The lower half of a radio housing hangs under a drone's belly and holds the antennas where they see the ground. Datum: the middle of the seam with the upper half.
- Upper half: 110 × 94 mm in plan, corner radius 14 mm, with a lip 2.5 mm proud of that along the seam, bands 3 mm proud at the corners and sides, and a groove for a 2 mm high tongue. It has M3 threads at (±44, ±36), opening downward at the seam.
- Radio: in the upper half, a metal case whose underside is 14.6 mm above the seam. It gives off up to 8 W, and warm air leaves through the upper half.
- Two strip antennas, 70 × 12 × 1 mm, lie flat and should be well away from that metal.
- M3×12 countersunk screws, driven from below.
- Sun and splashes.
- 100 a year.

Antennas set the depth. The tub is 46 mm deep, so strips on its floor lie about 58 mm below the radio's metal case, with nothing but plastic between them and the ground. ASA passes radio and stands sunlight, and at this volume it is printed, open side up.

The floor and walls are 1.3 mm, as the tub carries only the strips. Three slots, 60 × 3.5 mm, let cool air in and splashes out. They stay within 11 mm of the middle, which leaves flat floor for a strip on each side.

The screws are short and the tub is deep, so each boss is bored 6.8 mm wide from below. The countersunk heads seat near the top, and a 12 mm screw reaches the upper half's thread. A 2 mm tongue enters the groove and lines up the halves. The lower edge is faceted to print without support.

The model, in CadQuery:

```python
"""Radio tub. z runs up from its underside; the seam, the brief's datum, is at z = 46."""

import math
import cadquery as cq

CLEAR = {2.5: 2.9, 3: 3.4, 4: 4.5}             # clearance holes for M2.5, M3 and M4 screws


def pairs(*half):
    """Places on the +x side, each with its mirror image."""
    return [(side * x, y) for x, y in half for side in (1, -1)]


def four(x, y):
    return pairs((x, -y), (x, y))


CASE_H = 46
CASE_WALL = 1.3
CASE_R = 14
CASE_BAND = 3
CASE_EDGE = [(0, 8), (5.5, 2.5), (12, 0)]       # height and inset of the rounded edge, in facets that print
CASE_LIP, CASE_LIP_H, TONGUE, CASE_SEAM = 2.5, 4, 2, 0.4
CORNER_BAND = (44, 36)
CORNER_HOLLOW = [(7, 3), (12.5, CASE_WALL - CASE_BAND), (38, CASE_WALL - CASE_BAND), (42, 2)]     # height and inset of the room behind the corner bands
CASE_BOSS_R, CASE_BOSS_INSET, CASE_SEAT = 4.9, 11, 7
RADIO = (110, 94)
RADIO_VENT = (60, 3.5)
RADIO_VENTS = (-9, 0, 9)
SUNK_HEAD = 6.8

width, length = RADIO


def outline(inset=0):
    """A face bounded by straight sides and round corners."""
    return cq.Sketch().rect(width - 2 * inset, length - 2 * inset).vertices().fillet(CASE_R - inset)


def facets(sections):
    """A solid through outlines, each given by its height and inset."""
    faces = [outline(inset).moved(cq.Location(cq.Vector(0, 0, z))) for z, inset in sections]
    return cq.Workplane("XY").placeSketch(*faces).loft(ruled=True)


def case_form(inset=0, floor=0, top=CASE_H):
    edge_top = CASE_EDGE[-1][0]
    edge = facets([
        (z + floor * (1 - z / edge_top), edge + inset * (1 if z or inset < 0 else 0.4))
        for z, edge in CASE_EDGE
    ])
    sides = cq.Workplane("XY", origin=(0, 0, edge_top)).placeSketch(outline(inset)).extrude(top - edge_top)
    return edge.union(sides)


bosses = four(width / 2 - CASE_BOSS_INSET, length / 2 - CASE_BOSS_INSET)

bands = case_form(-CASE_BAND).intersect(
    cq.Workplane("XY")
    .pushPoints(four(width / 2, length / 2)).rect(*CORNER_BAND).extrude(CASE_H)
    .pushPoints(four(width / 2, length / 2 - 42)).rect(20, 6).extrude(CASE_H)
)

# each boss has a web to both walls
posts = (
    cq.Workplane("XY")
    .pushPoints(bosses).circle(CASE_BOSS_R).extrude(CASE_H)
    .pushPoints([(x + math.copysign(CASE_BOSS_INSET, x), y) for x, y in bosses])
    .rect(2 * CASE_BOSS_INSET, 1).extrude(CASE_H)
    .pushPoints([(x, y + math.copysign(CASE_BOSS_INSET, y)) for x, y in bosses])
    .rect(1, 2 * CASE_BOSS_INSET).extrude(CASE_H)
)

corner_room = (
    cq.Workplane("XY")
    .pushPoints(four(width / 2, length / 2))
    .rect(*[size - 2 * CASE_WALL for size in CORNER_BAND])
    .extrude(CASE_H)
)
room = (
    facets(CORNER_HOLLOW)
    .intersect(corner_room)
    .union(case_form(CASE_WALL, CASE_WALL, CASE_H + TONGUE))
    .cut(posts)
)

lip = CASE_H - CASE_LIP_H
shell = (
    case_form(top=CASE_H + TONGUE)
    .union(bands)
    .union(facets([(lip - CASE_LIP - 0.5, 0.5), (lip, -CASE_LIP), (CASE_H, -CASE_LIP)]))
    .cut(room)
)

# panel seams
seams = (
    cq.Workplane("XY")
    .pushPoints([(0, length / 2 - 20), (0, 20 - length / 2)])
    .rect(width - 40, 2)
    .extrude(CASE_SEAM)
)

# the screws go in from the underside, with their heads sunk up to the seats
head_r, hole_r, seat = SUNK_HEAD / 2, CLEAR[3] / 2, CASE_H - CASE_SEAT
screw = (
    cq.Workplane("XZ")
    .polyline([
        (0, 0), (head_r, 0), (head_r, seat), (hole_r, seat + head_r - hole_r),
        (hole_r, CASE_H + TONGUE), (0, CASE_H + TONGUE),
    ])
    .close()
    .revolve(360, (0, 0), (0, 1))
)

vents = (
    cq.Workplane("XY")
    .pushPoints([(0, y) for y in RADIO_VENTS])
    .slot2D(*RADIO_VENT)
    .extrude(CASE_WALL)
)

tub = shell.cut(seams).cut(vents)
for x, y in bosses:
    tub = tub.cut(screw.translate((x, y, 0)))

result = tub
```
